Between the ball of a desk globe and the metal arm below it sits a small part that the ball turns on. Heights count from the arm's face, an oval 12 x 8 mm, along the leaning axle. From that face rises a spigot 6.4 mm across and 2.5 mm high. The ball's hub, flat ABS 7.7 mm across with a 5.3 mm mouth, must rest at 4.4 mm, and a 26 mm disc lies only 0.5 mm beyond the hub's face. A fixed 4 mm axle is pushed through from the ball's side. The thrust is 1 N in use, or 92 N when someone leans on the ball. It has to run dry and light, for 20,000 globes a year.

Acetal slides on ABS without grease and keeps the ball off the plated arm. It is injection moulded.

The part is a 14 mm button, 4.4 mm high, so it covers the 12 mm oval. Its flat top touches only the hub, because the disc stays 0.5 mm clear. Under the 92 N load the hub's 24.5 mm² ring presses with 3.8 MPa, which acetal bears easily.

A socket 6.6 mm across fits the spigot with 0.2 mm of play. It is 2.9 mm deep, so the part sits on the arm's face and not on the spigot's end. A solid button would sink as it cools, so a groove round the socket leaves two 1.2 mm walls under a 1.5 mm top. Socket and groove open downwards, out of sight, and have draft.

The bore is 4.2 mm with a 0.5 mm chamfer at the top, where the axle comes in.

CAD program (CadQuery, mm):

```python
"""Spacer."""

import math

import cadquery as cq

GLOBE_R = 127 / 2
LAP_DRAFT = 0.5
POLE_Z = GLOBE_R - 0.2  # a small land seats the disc
HUB_H = 1.5
LEAD_IN = 0.5  # at the mouths that the axle enters
DRAFT = 1.5
SPACER_D = 14
SPACER_TOP, SPACER_WALL, SPACER_PLAY, SPACER_ROOT = 1.5, 1.2, 0.2, 0.4
END_PLAY = 1  # of the ball along the axle, before tightening at the axle's ends draws the arm in
ARC_IN = 68.2
EYE_IN = ARC_IN - 0.7
EYE_HOLE = 4.2
SPIGOT_D = 6.4
HUB_Z = POLE_Z + HUB_H
SPACER_H = 2 * (EYE_IN - HUB_Z) - END_PLAY

socket = (SPIGOT_D + SPACER_PLAY) / 2
core_h = SPACER_H - SPACER_TOP
socket_in = core_h * math.tan(math.radians(LAP_DRAFT))
groove_in = core_h * math.tan(math.radians(DRAFT))
groove_r1, groove_r2 = socket + SPACER_WALL, SPACER_D / 2 - SPACER_WALL

# cored from below: a socket for the arm's spigot, and a groove round it
core = (
    cq.Workplane("XZ")
    .polyline([(0, 0), (socket, 0), (socket - socket_in, core_h), (0, core_h)])
    .close()
    .polyline([
        (groove_r1, 0),
        (groove_r2, 0),
        (groove_r2 - groove_in, core_h),
        (groove_r1 + groove_in, core_h),
    ])
    .close()
    .revolve(360, (0, 0, 0), (0, 1, 0))
)

spacer = (
    cq.Workplane("XY")
    .circle(SPACER_D / 2)
    .extrude(SPACER_H, taper=LAP_DRAFT)
    .cut(core)
    .edges()
    .filter(lambda e: abs(e.Center().z - core_h) < 1e-3)
    .fillet(SPACER_ROOT)
    .faces(">Z")
    .workplane(origin=(0, 0, SPACER_H))
    .cskHole(EYE_HOLE, EYE_HOLE + 2 * LEAD_IN, 90)
)

result = spacer
```
